- A quadcopter stands on two of these, one under each leg.
- The leg ends in a sleeve, 34 mm long with a 10.3 mm bore, bonded at the skid's middle.
- A rubber foot is pushed onto each end. Its ball is centred 92 mm from the middle, its bore is 9.4 mm before stretching, and the bore's floor lies 3 mm beyond the ball's centre.
- Landing load: 69 N on one leg, normally shared by both feet but sometimes on one alone.
- It must be light, and cheap to replace after a bad landing.
- Used outdoors on grass and gravel, in dry weather.
- 200 a year.

A straight piece of tube does this job, so I saw it from phenolic laminate tube and do nothing more to it. The outside is 10 mm: a glue gap of 0.3 mm in the sleeve and a firm grip in the feet. The length is 190 mm, which reaches the floor of both feet.

The 8 mm bore leaves a 1 mm wall. The foot's load acts 75 mm outside the sleeve, and the section modulus is 58 mm³. With both feet down each takes 34.5 N, which gives 45 MPa. With all 69 N on one foot it is 89 MPa, close to what the laminate will bear, so that case must be tested. I accept it: a thicker wall would add mass on every flight, and this is a cheap piece to lose.

The part in FreeCAD (millimetres):

```python
"""Skid. It runs along z from one end at z = 0; its middle, from which the feet are placed, is at z = 95."""

import FreeCAD as App
import Part
from FreeCAD import Vector

FOOT_Y = 92
FOOT_FLOOR = 3
ROD_D, ROD_BORE = 10, 8  # the tube's outside and bore
SKID_L = 2 * (FOOT_Y + FOOT_FLOOR)

result = Part.makeCylinder(ROD_D / 2, SKID_L).cut(Part.makeCylinder(ROD_BORE / 2, SKID_L))
Part.show(result)
```
